- Carries the pivot of a lower suspension arm on the side of a small electric vehicle; 240 a year.
- The pivot's axis runs fore and aft, 40 out from an upright wall. Datum: the axis, at the arm's middle.
- A 19.95 mm pin lies in the mount and must not turn or wander.
- The arm straddles the mount. Its bushes' thrust faces are 108 apart, and it swings about 22°.
- The wall is 12 mm of steel in all and 150 wide. It can be reached from inside, but the floor there begins 15 below the axis. Above, the wall is sound up to 70.
- Nothing may hang more than 25 below the axis.
- Worst load, in hard braking: 15 kN outward at one arm eye and 10 kN inward at the other, each 74 from the middle.
- Road splash.

The braking load tries to twist the mount off the wall with about 1.85 kN m, so a wide foot matters more than a heavy boss. I mill it from 6061-T6 bar, 107.5 long, which leaves 0.25 to each thrust face.

The floor blocks screws more than a few millimetres below the axis. The foot therefore reaches from 19 below to 52 above, with four M10 screws from inside at ±36 along the axis, 4 and 38 above it. The screws' two columns stand 72 apart, so the twist puts 12.8 kN on each screw of the pulled column. The net 5 kN outward adds 1.3 kN to each, and 1.5 kN more to the lower one, since it pulls 21 below the screws' middle. The worst-placed screw sees about 16 kN, well under its preload of some 30 kN in grade 8.8.

The foot is 30 thick. Threads are 20.5 deep, and the drill stops 5 mm short of the pin's bore.

Round the 20 mm bore stands a boss of 19 radius, so 9 mm of wall, which runs into the foot along a straight flank. An M6 cross hole, 42 from the middle, takes a set screw that locks the pin.

The model, in FreeCAD:

```python
"""Lower mount."""

import math
import FreeCAD as App
import Part
from FreeCAD import Vector

PIVOT_Y = 320
MODULE_Y = 280
PIN_D = 20
EYE_IN = 56
BUSH_FLANGE = 2
END_PLAY = 0.25
MOUNT_HALF, MOUNT_BACK, MOUNT_FOOT, MOUNT_BOSS_R = EYE_IN - BUSH_FLANGE - END_PLAY, MODULE_Y - PIVOT_Y, 30, 19
LOWER_MOUNT = (-19, 52)
LOWER_SCREWS = [(x, z) for x in (-36, 36) for z in (4, 38)]
SET_SCREW_X, MOUNT_THREAD = 42, 20.5
X, Y = Vector(1, 0, 0), Vector(0, 1, 0)
PITCH = {3: 0.5, 4: 0.7, 5: 0.8, 6: 1, 8: 1.25, 10: 1.5, 12: 1.75}


def holes(shape, points, way, d, depth):
    """Cuts cylinders that start at the points and run along way."""
    for p in points:
        shape = shape.cut(Part.makeCylinder(d / 2, depth, Vector(*p), way))
    return shape


def tapped(shape, points, way, d, depth):
    """Blind threads, drilled three pitches deeper."""
    pitch = PITCH[d]
    shape = holes(shape, points, way, d, depth)
    return holes(shape, points, way, round(d - pitch + 1e-6, 1), depth + 3 * pitch)


def seat(shape, point, way, d, depth):
    """A through bore with a lead-in at each end."""
    shape = shape.cut(Part.makeCylinder(d / 2, depth, point, way))
    shape = shape.cut(Part.makeCone(d / 2 + 0.5, d / 2, 0.5, point, way))
    return shape.cut(Part.makeCone(d / 2, d / 2 + 0.5, 0.5, point + way * (depth - 0.5), way))


def tangent(point, r):
    """Where a line from the point touches the circle about the pivot, on its left."""
    angle = math.atan2(point[1], point[0]) - math.acos(r / math.hypot(*point))
    return r * math.cos(angle), r * math.sin(angle)


def mount_profile(span):
    """Across the pivot: y outward, z up."""
    x = -MOUNT_HALF
    front = MOUNT_BACK + MOUNT_FOOT
    touch = tangent((front, span[1]), MOUNT_BOSS_R)
    middle = (math.atan2(touch[1], touch[0]) - math.pi / 2) / 2
    bottom = Vector(x, 0, -MOUNT_BOSS_R)
    top = Vector(x, *touch)
    boss = Part.Arc(bottom, Vector(x, MOUNT_BOSS_R * math.cos(middle), MOUNT_BOSS_R * math.sin(middle)), top)
    foot = Part.makePolygon([
        top,
        Vector(x, front, span[1]),
        Vector(x, MOUNT_BACK, span[1]),
        Vector(x, MOUNT_BACK, span[0]),
        bottom,
    ])
    return Part.Face(Part.Wire([boss.toShape()] + foot.Edges))


def mount_holes(shape, screws):
    shape = seat(shape, Vector(-MOUNT_HALF, 0, 0), X, PIN_D, 2 * MOUNT_HALF)
    shape = tapped(shape, [(x, MOUNT_BACK, z) for x, z in screws], Y, 10, MOUNT_THREAD)
    return holes(shape, [(SET_SCREW_X, MOUNT_BOSS_R, 0)], -Y, 6, MOUNT_BOSS_R)


mount = mount_profile(LOWER_MOUNT).extrude(X * (2 * MOUNT_HALF))
mount = mount_holes(mount, LOWER_SCREWS)

result = mount
Part.show(result)
```
